Twelve modular breakers, 216 mm in all, clip onto this rail inside a plastic wall box. Their hooks fit the IEC 60715 top-hat form: 35 over the lips, 7.5 high, trough 27 wide, lips 1 thick.

Taking the rail's middle as datum, it rests on plastic beds from 100 mm outwards on either side and is free between them. One 4.2 mm screw with an 8 mm head goes into each bed at ±109. The box's walls are 233 apart at that level. Someone pulling a device off can load the middle with 100 N. The air is dry, indoors. We use 100,000 a year.

The section is the same all along and the quantity is 100,000, so coil is punched, roll-formed and cut to length. Galvanised DX51D, 1 mm thick, gives the standard lip and needs no later coating indoors. Inside bends are 0.8 mm.

Length is 228: it carries the 216 mm row, reaches 5 mm past each screw and stays clear of the walls. The only holes are two of 4.8 in the trough, on the flat and away from the bends. The screw heads sit below the lips.

With 100 N midway between the screws, the moment is 100 x 218 / 4 = 5,450 N·mm. The hat's modulus, with its bends rounded, is about 66 mm³, so the stress is about 83 MPa. The rail therefore needs no support in the middle, and cables can cross behind it.

The part in FreeCAD (millimetres):

```python
"""DIN rail."""

import FreeCAD as App
import Part
from FreeCAD import Vector

CLEAR_D = 4.8
RAIL_W, RAIL_H, RAIL_TROUGH, RAIL_T, RAIL_R = 35, 7.5, 27, 1, 0.8
RAIL_L, RAIL_SCREW_X = 228, 109

side, lip = RAIL_TROUGH / 2, RAIL_H - RAIL_T
half = [(side, 0), (side, lip), (RAIL_W / 2, lip), (RAIL_W / 2, RAIL_H), (side - RAIL_T, RAIL_H), (side - RAIL_T, RAIL_T)]
hat = [Vector(-RAIL_L / 2, y, z) for y, z in half + [(-y, z) for y, z in reversed(half)]]
rail = Part.Face(Part.makePolygon(hat + hat[:1])).extrude(Vector(RAIL_L, 0, 0))

# bends, along the length of the rail
for z, r in ((0, RAIL_R + RAIL_T), (RAIL_T, RAIL_R), (lip, RAIL_R), (RAIL_H, RAIL_R + RAIL_T)):
    bends = []
    for e in rail.Edges:
        c = e.CenterOfMass
        if abs(c.x) < 0.01 and abs(c.z - z) < 0.01 and abs(c.y) < side + 0.01:
            bends.append(e)
    rail = rail.makeFillet(r, bends)

for x in (-RAIL_SCREW_X, RAIL_SCREW_X):
    rail = rail.cut(Part.makeCylinder(CLEAR_D / 2, RAIL_H + 2, Vector(x, 0, -1)))

result = rail
Part.show(result)
```
